- Folding arm of a 25 g toy drone: holds one motor and is also its landing foot.
- Datum: pivot axis at ground level; x along the arm, z up, mm.
- Post: 3.0 tapering to 2.92, z 17.8 to 22, root fillet 0.3. Shelf below at z 17.8; frame above at z 21.2 to radius 2.3, and at 21.5 beyond.
- Folds 100° anticlockwise from above; stows at 85° or 100°.
- Fixed stop: radius 2.5 to 4.1, up to z 19.3, 38° to 128° clockwise of the open arm.
- Sprung nib: 202° anticlockwise of the open arm, free tip at radius 3.45, 1.8 N/mm. The open arm must hold against 2.0 mN·m from a blocked propeller.
- Motor: 6 x 15, upright at x 15, top z 23; rim 5.4 to 6 at its lower end. Two 0.45 leads go from there to the pivot.
- Cover sits at z 20.7; its latch edge, 2.1 wide, hooks at z 16.25 outside the pod.
- Falls: 0.25 J on the foot.
- 400,000 a year.

Root, beam, pod and foot are one PA6 moulding: tough in a fall, able to fill 0.7 mm walls and smooth-running on the post. The bore follows the post's taper with 0.1 mm of play.

The rim, radius 4.1 mm, has notches 0.5 mm deep, so the nib presses 0.15 mm even at rest. The flank climbed on leaving the open position is steep, rising over 3.3°; the way out of the stowed notch is a ramp spread over 17°. A low ridge at 79° keeps a stowed arm in. A 190° step under the root meets the 90° stop at both ends of the 100° travel.

In the pod, four narrow ribs grip the can by 0.05 mm each, a ledge takes its rim, and a pip backs the end cap when a propeller is pressed on. The leads climb a groove, cross a 1.6 mm channel and bend round the hub in a walled race. One slide serves the pod's outer side, with the latch's barb and a small window.

CAD program (CadQuery, mm):

```python
"""Arm A."""

import math
import cadquery as cq

ARM = 15                          # pivot to rotor
OPEN = 22                         # an open arm points this far toward its end of the body
FOLD = 100                        # open stop to inner stop, which one arm of a side reaches alone
WALL = 0.9
SHELF = 17.8
DECK = 21.5
SLACK = 0.15                      # behind each catch and round what is only located
POST_D, POST_TOP, POST_TAPER, POST_FILLET, PLAY = 3, 22, 0.04, 0.3, 0.1
BOSS_BOTTOM = 21.2
ROOT_R, RACE_IN, RACE_OUT, RACE_Z, RACE_SPAN = 4.1, 2.15, 3, 19.6, 120          # the leads turn with the arm in a walled race
COLLAR_R = 3.6
STOP_IN = 2.5
STOP_TOP = 19.3
STOP_AT = 38
STOP_SPAN = 90
NOTCH = 0.5
NIB_AT = 180 + OPEN               # from the open arm, in the sense of folding
NOTCHES = [[(-12, 0), (-3, NOTCH), (3, NOTCH), (6.3, 0)],
           [(54, 0), (71, NOTCH), (74.5, NOTCH), (79, 0.18), (83.5, NOTCH), (93, NOTCH), (103, NOTCH), (109, 0)]]
ARM_BOTTOM, ARM_TOP, BEAM_W, THIN = SHELF + PLAY, 20.7, 4.6, 0.7
POD_R = 3.9
POD_LOW_R = 3.75
POD_LOW = 7.3
SHOULDER_R, SHOULDER_Z, HEEL_R, HEEL_Z = 3.35, 5.4, 2.8, 3.9      # the pod steps down to its foot
FOOT_R, FOOT_H = 1.3, 3.3
PIP_R, POD_FLOOR = 0.75, 4.4      # a pip backs the motor's end cap when the propeller is pressed on
GRIP, GRIP_SPAN = 0.1, 14         # the ribs' interference on the can, and their arc
WINDOW_W, WINDOW_H, WINDOW_Z = 1.8, 2, 10.4
CHANNEL_W, CHANNEL_Z, DUCT_W, DUCT_REACH, GROOVE_W, GROOVE_END = 1.6, 19.3, 3, 4.9, 1.4, 6.1   # the leads' way
LATCH_CATCH = 16.4
BARB_W, BARB_H, BARB_R = 1.8, 1.4, 4.3
MOTOR_D = 6
MOTOR_Z = 8


def polar(r, angle):
    return r * math.cos(math.radians(angle)), r * math.sin(math.radians(angle))


def level(z, x=0, y=0):
    """A horizontal workplane at height z."""
    return cq.Workplane("XY", origin=(x, y, z))


def turned(*profile):
    """A piece of revolution from (radius, height) corners."""
    return cq.Workplane("XZ").polyline(profile).close().revolve(360, (0, 0, 0), (0, 1, 0))


def sector(z, height, r0, r1, start, end):
    """The part of a ring between two angles."""
    ring = level(z).circle(r1).circle(r0).extrude(height)
    rays = [polar(2 * r1, angle) for angle in (start, (start + end) / 2, end)]
    wedge = level(z).polyline([(0, 0), *rays]).close().extrude(height)
    return ring.intersect(wedge)


def pod_bore():
    """Room for the can between four ribs that grip it, a ledge for its rim, a pip for its end cap, and room round that for the leads."""
    seat = (MOTOR_D - GRIP) / 2
    bore = turned((0, MOTOR_Z), (PIP_R, MOTOR_Z), (PIP_R + 0.05, POD_FLOOR), (HEEL_R - 1, POD_FLOOR), (HEEL_R - THIN, GROOVE_END - 0.2), (2.65, GROOVE_END + 0.2), (2.7, MOTOR_Z),
                  (POD_LOW_R - THIN + 0.03, MOTOR_Z), (POD_R - THIN + 0.02, ARM_TOP), (0, ARM_TOP))
    rib = (
        cq.Workplane("XZ")
        .polyline([(seat, MOTOR_Z), (POD_R, MOTOR_Z), (POD_R, ARM_TOP - 0.5), (seat + 0.4, ARM_TOP - 0.5), (seat, ARM_TOP - 1.5)])
        .close()
        .revolve(GRIP_SPAN, (0, 0, 0), (0, 1, 0))
    )
    for i in range(4):
        bore = bore.cut(rib.rotate((0, 0, 0), (0, 0, 1), 45 - GRIP_SPAN / 2 + 90 * i))
    return bore.translate((ARM, 0, 0))


def pivot_bore():
    """It tapers like the post, and its lead-in clears the post's fillet."""
    bore = (POST_D + PLAY) / 2
    return turned((0, ARM_BOTTOM), (bore + POST_FILLET, ARM_BOTTOM), (bore, ARM_BOTTOM + POST_FILLET), (bore - POST_TAPER, POST_TOP), (0, POST_TOP))


turn = 1

root = level(ARM_BOTTOM).circle(ROOT_R).extrude(ARM_TOP - ARM_BOTTOM)
for notch in NOTCHES:  # for the detent's nib
    corners = [(notch[0][0], -1), *notch, (notch[-1][0], -1)]
    root = root.cut(
        level(ARM_BOTTOM)
        .polyline([polar(ROOT_R - depth, turn * (NIB_AT - fold)) for fold, depth in corners])
        .close()
        .extrude(ARM_TOP - ARM_BOTTOM)
    )
# a flat sinks the gate's scar
root = root.cut(level(ARM_BOTTOM, y=turn * (POD_R + 0.5)).rect(4, 1).extrude(ARM_TOP - ARM_BOTTOM))
root = (
    root.edges("|Z")
    .filter(lambda e: e.Center().x < 0 and math.hypot(e.Center().x, e.Center().y) > ROOT_R - NOTCH + 0.1)
    .fillet(0.2)
)

beam = (
    cq.Workplane("YZ")
    .polyline([(-BEAM_W / 2 + 0.1, ARM_BOTTOM), (BEAM_W / 2 - 0.1, ARM_BOTTOM), (BEAM_W / 2, ARM_TOP), (-BEAM_W / 2, ARM_TOP)])
    .close()
    .extrude(ARM)
    .edges("|X")
    .edges("<Z")
    .fillet(1)
)

pod = (
    cq.Workplane("XZ", origin=(ARM, 0, 0))
    .moveTo(0, 0)
    .lineTo(0, ARM_TOP)
    .lineTo(POD_R, ARM_TOP)
    .lineTo(POD_LOW_R, POD_LOW)
    .tangentArcPoint((SHOULDER_R, SHOULDER_Z), relative=False)
    .lineTo(HEEL_R, SHOULDER_Z - 0.25)
    .lineTo(HEEL_R - 0.45, HEEL_Z)
    .lineTo(FOOT_R + 0.05, FOOT_H)
    .lineTo(FOOT_R, 1)
    .tangentArcPoint((0.35, 0), relative=False)
    .close()
    .revolve(360, (0, 0, 0), (0, 1, 0))
)

duct = (
    level(ARM_TOP, x=ARM - DUCT_REACH + 2.5)
    .slot2D(5, DUCT_W)
    .extrude(GROOVE_END - WALL - ARM_TOP, taper=0.6)
    .faces("<Z")
    .edges()
    .fillet(1)
)

part = root.union(beam).union(pod).union(duct).cut(pod_bore())

groove = (
    level(ARM_TOP, x=ARM - DUCT_REACH + THIN + 1.5)
    .placeSketch(cq.Sketch().rect(3, GROOVE_W).vertices().fillet(0.4))
    .extrude(GROOVE_END + 0.1 - ARM_TOP, taper=0.5)
)
part = part.cut(groove)

# channel for the leads
half, mouth = CHANNEL_W / 2, ROOT_R + 0.8
part = part.cut(
    level(CHANNEL_Z, x=mouth)
    .box(ARM - DUCT_REACH + 1.2 - mouth, CHANNEL_W, ARM_TOP - CHANNEL_Z, centered=(False, True, False))
)

# race, and the bend that leads into it
race = sector(RACE_Z, ARM_TOP - RACE_Z, RACE_IN, RACE_OUT, turn * 10, turn * RACE_SPAN)
corners = [(mouth, -half), (mouth, half), (ROOT_R - 0.4, half), polar(RACE_OUT - 0.1, 48), polar(RACE_IN + 0.05, 10), (ROOT_R - 0.4, -half / 2)]
bend = level(RACE_Z).polyline([(x, turn * y) for x, y in corners]).close().extrude(ARM_TOP - RACE_Z)
part = part.cut(race).cut(bend)

collar = sector(ARM_TOP, DECK - PLAY - ARM_TOP, RACE_OUT, COLLAR_R - 0.02, 82, 360 - 82)
hub = level(ARM_TOP).circle(RACE_IN).extrude(BOSS_BOTTOM - PLAY - ARM_TOP)
part = part.union(collar).union(hub).cut(pivot_bore())

# the ends of this step meet the stop
core, roof = STOP_IN - SLACK, STOP_TOP + SLACK
step = (
    cq.Workplane("XZ")
    .polyline([(core, SHELF), (ROOT_R + 0.25, SHELF), (ROOT_R + 0.25, roof + 0.25), (ROOT_R, roof + 0.25), (ROOT_R - 0.3, roof), (core, roof)])
    .close()
    .revolve(STOP_SPAN + FOLD, (0, 0, 0), (0, -turn, 0))
    .rotate((0, 0, 0), (0, 0, 1), -turn * STOP_AT)
)
part = part.cut(step)

# barb for the cover's latch
barb = (
    cq.Workplane("XZ", origin=(ARM, 0, 0))
    .polyline([(POD_LOW_R - 0.2, LATCH_CATCH), (BARB_R, LATCH_CATCH), (BARB_R, LATCH_CATCH + 0.3), (POD_LOW_R - 0.05, LATCH_CATCH + BARB_H), (POD_LOW_R - 0.2, LATCH_CATCH + BARB_H)])
    .close()
    .extrude(BARB_W / 2, both=True)
)
part = part.union(barb)

window = (
    cq.Workplane("YZ", origin=(ARM + 2.5, 0, WINDOW_Z))
    .rect(WINDOW_W, WINDOW_H)
    .extrude(2)
    .edges("|X")
    .fillet(0.2)
)
part = part.cut(window)

result = part
```
